In the front wall of a small outdoor substation house, a fixed wall section fills the opening between a doorway and a corner post. The opening is 780 mm wide and 2,150 mm high, and the post's flank is 42 mm deep. The section houses an insulating slab of 33 mm, closed by a 1 mm inner lining, and carries timber cladding outside. The cladding is held by 3.5 mm wood screws driven from indoors. From the middle of the opening's foot, with x to the right as seen from outdoors, they pass at x = 0, ±141 and ±282 mm, at heights of 534, 1,993 and 2,088 mm; at x = +315.5 mm, at 100, 238 and 376 mm; and at x = -315.5 mm, at 150, 288 and 426 mm. Damp collects behind the cladding, where nobody can repaint. 200 are needed a year.

The section has to close the wall, stiffen it and hold the slab, so I fold one sheet to a shallow tray. It is laser-cut from 2 mm DX51D; 200 a year don't pay for a press tool. The zinc protects the faces behind the cladding that later paint can't reach.

The tray fills the opening, 780 x 2,150 mm. Its four edges turn inward by 36 mm: 2 mm of skin, 33 mm of slab and 1 mm of lining, so the lining lies flush with the rim. That stays within the post's 42 mm flank, and the long edge there gives a straight seam against it. The inside bend radius is 2.5 mm, and the edges stop short of the corners so that they fold freely.

The 21 screw holes are 4.5 mm, which gives the 3.5 mm screws 1 mm of play for boards that sit slightly off.

CAD program (CadQuery, mm):

```python
"""Gable panel. Heights count from the ground, 123 mm below the opening's foot; y runs indoors from the skin's outer face."""

from itertools import product as combinations_of
import cadquery as cq


def row(count, pitch, middle=0):
    """Evenly spaced places about a middle."""
    return [middle + (k - (count - 1) / 2) * pitch for k in range(count)]


def grid(*rows):
    return list(combinations_of(*rows))


SCREW_HOLE = 4.5
WIDTH = 2300
WALL_H = 2150
BASE_H = 120
FLOOR_T = 3
FLOOR_Z = BASE_H + FLOOR_T
POST = 60
LINTEL_Z = 2170
MV_DOORWAY = 1400
GABLE_PANEL = WIDTH - 2 * POST - MV_DOORWAY
SKIN_T = 2
PANEL_DEPTH = 36
PANEL_BEND = 2.5
SLAT_W = 95
WIDE_FIELD = (5, 141)
RAIL_Z, TOP_SLAT_Z = (615, 2158), (LINTEL_Z, 2252)
LYING_Z, LYING_PITCH, LYING_PAST = 386, 138, 28
SLAT_SCREW_IN = 42
LYING_SCREW_OFF = 25  # from a slat's middle line


def folded(plane, middle, across, along, depth, t, r):
    """A sheet with two opposite edges folded towards +Y, with the inside radius r."""
    half, outer = across / 2, r + t
    return (
        cq.Workplane(plane, origin=middle)
        .moveTo(-half, depth)
        .vLineTo(outer)
        .tangentArcPoint((outer, -outer))
        .hLineTo(half - outer)
        .tangentArcPoint((outer, outer))
        .vLineTo(depth)
        .hLine(-t)
        .vLineTo(outer)
        .tangentArcPoint((-r, -r))
        .hLineTo(-half + outer)
        .tangentArcPoint((-r, r))
        .vLineTo(depth)
        .close()
        .extrude(along / 2, both=True)
    )


def tray(middle, width, height, depth, t, r):
    """A sheet with its four edges folded one way and its corners relieved; middle lies on its outer face."""
    relief = 2 * (t + r)
    sides = folded("XY", middle, width, height - relief, depth, t, r)
    ends = folded("ZY", middle, height, width - relief, depth, t, r)
    return sides.union(ends)


def both(half):
    return -half, half


def field_width(field):
    return (field[0] - 1) * field[1] + SLAT_W


def slat_screws(field):
    """The screws of a field, as (x, z): one at each end of each slat."""
    reach = field_width(field) / 2 + LYING_PAST - SLAT_SCREW_IN
    spots = [(side * reach, z - side * LYING_SCREW_OFF) for side, z in grid(both(1), row(3, LYING_PITCH, LYING_Z))]
    low, high = RAIL_Z
    return spots + grid(row(*field), [low + SLAT_SCREW_IN, high - SLAT_SCREW_IN])


def top_slat_screws(field):
    return grid(row(*field), [sum(TOP_SLAT_Z) / 2])


def panel_skin(width):
    return tray((0, 0, FLOOR_Z + WALL_H / 2), width, WALL_H, PANEL_DEPTH, SKIN_T, PANEL_BEND)


GABLE_PANEL_SCREWS = slat_screws(WIDE_FIELD)

screw_holes = (
    cq.Workplane("XZ")
    .pushPoints(GABLE_PANEL_SCREWS + top_slat_screws(WIDE_FIELD))
    .circle(SCREW_HOLE / 2)
    .extrude(10, both=True)
)

result = panel_skin(GABLE_PANEL).cut(screw_holes)
```
